- Cross piece at the tip of a robot's tool arm, which carries the tool. 100 a year, used in mist.
- Datum: the middle of the post, on the line of its two side screws; x toward the tool, z across.
- Two side bars, 20 mm wide, with inner faces at z ±20. They end at x 10. Each has a hole for an M6 screw at x 0, and a 4 mm pin hole at x -13, 3.5 deep.
- The tool's foot is flat, 40 x 18 mm, the long way across. It has one M8 screw in the middle and two 4 mm pins at z ±12, and must not touch the bars.
- The tool weighs 3 kg, with its centre 100 mm ahead of its foot.
- The post must not turn between the bars.

The tool's weight tries to turn the post about its side screws: 3 x 9.81 x 0.111 = 3.3 N m. I don't leave that to friction. A 4 mm pin in each end, 13 mm behind the screw, takes 3.3 / 0.013 / 2 = 127 N.

The block is 40 mm long to fill the gap between the bars, 18 mm high like the tool's foot, and runs from x -19, behind the pins, to x 11. The seat thus stands 1 mm beyond the bars.

Four kinds of hole share this small block, so their depths are set to miss each other. The M8 thread is 16 mm deep, the M6 threads 10 mm from each end, and the tool's pin holes 5 mm. Milling from 6061-T6 bar suits holes from three sides at 100 a year. The back is rounded to 8 mm, and the seat's long edges to 2 mm, which leaves 14 mm of flat height under the tool's foot.

The part in build123d (millimetres):

```python
"""Tool post."""

import math
from typing import NamedTuple
from build123d import *

PITCH = {3: 0.5, 4: 0.7, 5: 0.8, 6: 1, 8: 1.25}
TAP_DRILL = {3: 2.5, 4: 3.3, 5: 4.2, 6: 5, 8: 6.8}
CLEARANCE = {3: 3.4, 4: 4.5, 5: 5.5, 6: 6.6, 8: 9}
COUNTERBORE = {4: 8, 5: 9.5, 6: 11}
COUNTERSINK = 2.24  # head of ISO 10642, in diameters
DRILL_POINT = 0.6  # of 118 degrees, in radii
LEAD_IN = 0.5
PRESS = 0.02
SMALL_DOWEL = 4
REAM_ROOM = 0.6
DOWEL_FLOAT = 1
CORNER = 2
SWIVEL_WIDTH = 40
TOOL_POST_D = 18
TOOL_FACE, TOOL_DOWELS = 11, 24  # the tool's flat seat stands 1 beyond the bars, with an M8 between two 4 H7 holes
TOOL_POST_TAIL, TOOL_POST_PIN = 19, 13  # a pin into each bar keeps the post from turning
PX = (1, 0, 0)
SIDES = (-1, 1)
HANDS = ((1, "left"), (-1, "right"))


class Holes(NamedTuple):
    """Like holes in one face. kind: drilled, tapped, counterbored, countersunk (size: the screw's), reamed, bored or slotted."""
    name: str
    kind: str
    size: float
    points: list
    normal: tuple
    depth: float
    blind: bool = False
    sink: float = 0
    reach: float = 0  # of the drill in a blind hole that ends in its point
    along: tuple = PX  # the long way of a slot


def on(point, normal):
    return Location(Plane(point, z_dir=normal))


def mirrored(half):
    """A whole outline from its right half, given from the bottom up."""
    return half + [(-x, y, radius) for x, y, radius in reversed(half)]


def outline(corners):
    """A sketch through corners (x, y, radius)."""
    if sum(a[0] * b[1] - b[0] * a[1] for a, b in zip(corners, corners[1:] + corners[:1])) < 0:
        corners = corners[::-1]
    with BuildSketch() as face:
        Polygon(*[c[:2] for c in corners], align=None)
        for radius in sorted({c[2] for c in corners} - {0}):
            spots = [c[:2] for c in corners if c[2] == radius]
            fillet([v for v in face.vertices() if any(math.dist((v.X, v.Y), p) < 1e-4 for p in spots)], radius)
    return face.sketch


def drill_depth(holes):
    """Of a blind hole that is tapped or reamed."""
    return holes.reach or holes.depth + (2.5 * PITCH[holes.size] if holes.kind == "tapped" else REAM_ROOM)


def cut(holes):
    """Cuts a set of holes in the piece that is being built."""
    r, depth = holes.size / 2, holes.depth
    if holes.kind == "tapped" and holes.blind:
        core = TAP_DRILL[holes.size] / 2
        wall = [(r, 0), (r, -depth), (core, -depth), (core, -drill_depth(holes))]
    elif holes.kind == "counterbored":
        head, shank = COUNTERBORE[holes.size] / 2, CLEARANCE[holes.size] / 2
        wall = [(head, 0), (head, -holes.sink), (shank, -holes.sink), (shank, -depth)]
    elif holes.kind == "countersunk":
        head, shank = COUNTERSINK * r, CLEARANCE[holes.size] / 2
        wall = [(head, 0), (shank, shank - head), (shank, -depth)]
    elif holes.kind == "reamed" and holes.blind and not holes.reach:
        wall = [(r + LEAD_IN, 0), (r, -LEAD_IN), (r, -depth), (r - 0.1, -depth), (r - 0.1, -drill_depth(holes))]
    elif holes.kind in ("reamed", "bored"):
        wall = [(r + LEAD_IN, 0), (r, -LEAD_IN), (r, -depth)]
    else:
        wall = [(r, 0), (r, -depth)]
    with BuildPart(mode=Mode.PRIVATE) as tool:
        with BuildSketch(Plane.XZ):
            Polygon((0, wall[-1][1] - DRILL_POINT * wall[-1][0] * bool(holes.reach)), *wall[::-1], (0, 0), align=None)
        revolve(axis=Axis.Z)
    with Locations(*[on(point, holes.normal) for point in holes.points]):
        add(tool.part, mode=Mode.SUBTRACT)


def cut_slot(slot):
    with BuildPart(mode=Mode.PRIVATE) as tool:
        with BuildSketch():
            SlotCenterToCenter(DOWEL_FLOAT, slot.size)
        extrude(amount=-slot.depth)
        with BuildSketch():
            SlotCenterToCenter(DOWEL_FLOAT, slot.size + 2 * LEAD_IN)
        extrude(amount=-LEAD_IN, taper=45)
    with Locations(Plane(slot.points[0], x_dir=slot.along, z_dir=slot.normal)):
        add(tool.part, mode=Mode.SUBTRACT)


def drill(table):
    for holes in table.values():
        (cut_slot if holes.kind == "slotted" else cut)(holes)


def hole_table(*sets):
    return {holes.name: holes for holes in sets if holes.points}


TOOL_POST_OUTLINE = [(x, y, radius) for y, x, radius in mirrored([(TOOL_POST_D / 2, -TOOL_POST_TAIL, TOOL_POST_D / 2 - 1), (TOOL_POST_D / 2, TOOL_FACE, CORNER)])]
TOOL_POST_HOLES = hole_table(
    Holes("tool", "tapped", 8, [(TOOL_FACE, 0, 0)], PX, 16, blind=True),
    Holes("tool dowels", "reamed", SMALL_DOWEL, [(TOOL_FACE, 0, k * TOOL_DOWELS / 2) for k in SIDES], PX, 5, blind=True),
    *[Holes(f"{hand} screw", "tapped", 6, [(0, 0, k * SWIVEL_WIDTH / 2)], (0, 0, k), 10, blind=True) for k, hand in HANDS],
    *[Holes(f"{hand} pin", "reamed", SMALL_DOWEL - PRESS, [(-TOOL_POST_PIN, 0, k * SWIVEL_WIDTH / 2)], (0, 0, k), 10, blind=True) for k, hand in HANDS])

with BuildPart() as post:
    with BuildSketch():
        add(outline(TOOL_POST_OUTLINE))
    extrude(amount=SWIVEL_WIDTH / 2, both=True)
    drill(TOOL_POST_HOLES)

result = post.part
```
